This plate is the middle deck of an eight-rotor camera drone: four arms are clamped on top, and the electronics hang below. Datum: plate centre, x right, y forward.

- Arms 17 mm wide at the root lie at 40° to the x axis. M4 screws from above hold them at radii 43.5 and 78 mm, with one more at the centre. The five inner screws must be tightened from above alone.
- Each arm tip lifts 50 N at radius 210 mm.
- Below: M3 standoffs, 5 mm across, at (±22, ±56) and (±22, ±112.3); M2 posts in 35.4 mm squares about (0, ±78.7); a speed controller on M3 screws, 30.5 mm square, at the centre.
- Two SMA sockets beside the nose: 6.5 mm holes, panel at most 3 mm.
- Motor leads enter between the arms.
- Rotor discs of 229 mm stand at (±161, ±135); stay 12 mm clear at the nose and tail.
- Light; outdoor use; 200 a year.

The plate resists the arms' leverage: 50 × (210 - 78) / (78 - 43.5) = 191 N at each inner screw. I rout it from 4 mm phenolic laminate, which is light and needs no mould.

The five inner holes are 6.4 mm, for press nuts from below, so the screws draw them tighter into the plate. The outer holes are plain, since a lock nut can be reached there. Lobes leave 5.5 mm of material round them.

Nose and tail are only about 52 mm wide, 22 mm from the rotor discs. Small ears carry the end standoffs. Four rounded windows lie close beside the arms for the motor leads, with 2.5 mm tie holes on the web between them.

Each antenna socket has an eyelet recessed by 1.5 mm, which leaves a 2.5 mm panel. The post screws are countersunk. Vents open the plate above the boards, and all outer edges have a 0.4 mm chamfer.

CAD program (CadQuery, mm):

```python
"""Main plate."""

import math
import cadquery as cq

EDGE = 0.4  # chamfer round both faces
END_BREAK = 0.3  # chamfer at the upper mouths of the outer arm holes
INSIDE_R = 1.3  # corners of the vents
M2_CLEAR, M3_CLEAR, M4_CLEAR = 2.2, 3.2, 4.2
M2_SINK = 4.48
NUT4_SHANK = 6.4
PLATE_T = 4
ARM_ANGLE = 40  # from the x axis
OUTER_BOLT_R = 78
INNER_BOLT_R = 43.5
BAY_END = 115
STANDOFF_X, STANDOFF_END_Y, STANDOFF_MID_Y = 22, 112.3, 56
STANDOFF_EAR = 4
FLANK = [(26, 82, 200), (24, BAY_END, 0)]
TAIL_ROOT = (33.5, 50.3, 9)
NOSE_ROOT = [(36, 50.2, 3.4), (36, 60, 0), (31, 61, 0)]
NOSE_EDGE = [(20, BAY_END, 0), (0, 110.6, 50)]
EYELET_X, EYELET_Y, EYELET_R, EYELET_HOLE = 36.7, 64.4, 7.4, 6.5  # SMA bulkhead socket
EYELET_SEAT, EYELET_SINK = 10, 1.5  # recess for the socket's nut
EYELET_BLENDS = 3, 4.5
EAR_BLEND = 2
VENT_Y = 78.7  # centre of each group of vents, and of the shelf below it
ARROW_VENT = [(0, 7.5, INSIDE_R), (7, 26.8, INSIDE_R)]
SIDE_VENT_X = 13
SIDE_VENT = [(3.3, 0, 0), (3.3, 11.2, INSIDE_R), (0.4, 11.2, INSIDE_R), (-3.7, 0, 6)]
WAIST = (54, 0, 200)
LOBE_HALF, LOBE_R = 7.6, 7.5  # round each outer arm bolt
LOBE_SIDE, LOBE_SIDE_BLEND, LOBE_END, LOBE_END_BLEND = 68, 15, 70, 8
LEAD_WINDOW = [(32.8, 4.2, 2.5), (48.3, 4.2, 2.5), (49.6, 17.5, 5), (41, 23, 6), (32.8, 17, 5)]
TIE_X, TIE_HOLE = 44, 2.5
STACK = 30.5  # 30.5 mm M3 board pattern; its screws drop in from above, through holes in the arms
SHELF_PITCH = 35.4
SIDES = (1, -1)  # right, left
CORNERS = ((1, 1), (-1, 1), (-1, -1), (1, -1))  # front right, front left, rear left, rear right


def polar(r, angle, across=0):
    a = math.radians(angle)
    return r * math.cos(a) - across * math.sin(a), r * math.sin(a) + across * math.cos(a)


def four(x, y):
    return [(sx * x, sy * y) for sx, sy in CORNERS]


def both_x(half):
    """The corners of one half, and their mirror image across the y axis."""
    return half + [(-x, y, r) for x, y, r in reversed(half) if x]


def both_y(half):
    """The corners of one half, and their mirror image across the x axis."""
    return half + [(x, -y, r) for x, y, r in reversed(half) if y]


def aft(corners):
    return [(x, -y, r) for x, y, r in reversed(corners)]


def nearest(x, y):
    return cq.selectors.NearestToPointSelector((x, y, PLATE_T / 2))


def outline(corners):
    """A plate-thick polygon of (x, y, radius) corners, each rounded to its radius."""
    points = [cq.Vector(x, y, 0) for x, y, _ in corners]
    shape = cq.Workplane("XY")
    for i, (p, (_, _, r)) in enumerate(zip(points, corners)):
        back = (points[i - 1] - p).normalized()
        ahead = (points[(i + 1) % len(points)] - p).normalized()
        half = back.getAngle(ahead) / 2
        start = p + back * (r / math.tan(half))
        shape = shape.lineTo(start.x, start.y) if i else shape.moveTo(start.x, start.y)
        if r:
            middle = p + (back + ahead).normalized() * (r / math.sin(half) - r)
            end = p + ahead * (r / math.tan(half))
            shape = shape.threePointArc((middle.x, middle.y), (end.x, end.y))
    return shape.close().extrude(PLATE_T)


def at_ear(edge):
    """Whether an upright edge is a sharp corner between an ear and the plate."""
    c = edge.Center()
    dx, dy = abs(c.x) - STANDOFF_X, abs(c.y) - STANDOFF_END_Y
    return abs(math.hypot(dx, dy) - STANDOFF_EAR) < 1e-3 and abs(dy) > 1


def lead_in(d):
    """The diameter of the chamfer at a hole's mouth."""
    return d + 2 * END_BREAK


OUTER_BOLTS = four(*polar(OUTER_BOLT_R, ARM_ANGLE))
INNER_BOLTS = four(*polar(INNER_BOLT_R, ARM_ANGLE)) + [(0, 0)]
STACK_HOLES = four(STACK / 2, STACK / 2)
TIE_HOLES = [(s * TIE_X, 0) for s in SIDES]
EYELETS = [(s * EYELET_X, EYELET_Y) for s in SIDES]
VENT_HOLES = [(0, s * VENT_Y) for s in SIDES]
END_STANDOFFS = four(STANDOFF_X, STANDOFF_END_Y)
STANDOFFS = END_STANDOFFS + four(STANDOFF_X, STANDOFF_MID_Y)
SHELF_HOLES = four(SHELF_PITCH / 2, SHELF_PITCH / 2)
FRONT_POSTS = [(x, y + VENT_Y) for x, y in SHELF_HOLES]
REAR_POSTS = [(x, y - VENT_Y) for x, y in SHELF_HOLES]
LOBE = [(*polar(LOBE_SIDE, ARM_ANGLE, -LOBE_HALF), LOBE_SIDE_BLEND),
        (*polar(OUTER_BOLT_R + LOBE_HALF, ARM_ANGLE, -LOBE_HALF), LOBE_R),
        (*polar(OUTER_BOLT_R + LOBE_HALF, ARM_ANGLE, LOBE_HALF), LOBE_R),
        (*polar(LOBE_END, ARM_ANGLE, LOBE_HALF), LOBE_END_BLEND)]


def vents():
    """One group of vents, centred on the origin."""
    half = outline(both_x(ARROW_VENT)).union(
        outline(both_y(SIDE_VENT)[1:]).translate((SIDE_VENT_X, 0, 0))
    )
    return half.union(half.rotate((0, 0, 0), (0, 0, 1), 180))


def main_plate_blank():
    shape = outline(both_x(aft(LOBE + [TAIL_ROOT] + FLANK) + [WAIST] + LOBE + NOSE_ROOT + FLANK + NOSE_EDGE))
    shape = shape.union(cq.Workplane("XY").pushPoints(EYELETS).circle(EYELET_R).extrude(PLATE_T))
    for x, y in EYELETS:
        shape = shape.edges("|Z").edges(nearest(x, y - EYELET_R)).fillet(EYELET_BLENDS[0])
        shape = shape.edges("|Z").edges(nearest(x - math.copysign(EYELET_R, x), y)).fillet(EYELET_BLENDS[1])
    shape = shape.union(cq.Workplane("XY").pushPoints(END_STANDOFFS).circle(STANDOFF_EAR).extrude(PLATE_T))
    shape = shape.edges("|Z").filter(at_ear).fillet(EAR_BLEND)
    # the four windows by which the motor leads enter the bay
    for sx, sy in CORNERS:
        shape = shape.cut(outline([(sx * x, sy * y, r) for x, y, r in LEAD_WINDOW]))
    for s in SIDES:
        shape = shape.cut(vents().translate((0, s * VENT_Y, 0)))
    return shape


plate = (
    main_plate_blank()
    .faces("|Z").edges().chamfer(EDGE)
    .faces(">Z").workplane(origin=(0, 0, PLATE_T))
    .pushPoints(OUTER_BOLTS).cskHole(M4_CLEAR, lead_in(M4_CLEAR), 90)
    .pushPoints(INNER_BOLTS).hole(NUT4_SHANK)
    .pushPoints(STANDOFFS + VENT_HOLES).hole(M3_CLEAR)
    .pushPoints(STACK_HOLES).hole(M3_CLEAR)  # the eight-channel speed controller hangs here
    .pushPoints(TIE_HOLES).hole(TIE_HOLE)
    .pushPoints(EYELETS).cboreHole(EYELET_HOLE, EYELET_SEAT, EYELET_SINK)
    .pushPoints(FRONT_POSTS + REAR_POSTS).cskHole(M2_CLEAR, M2_SINK, 90)
)

result = plate
```
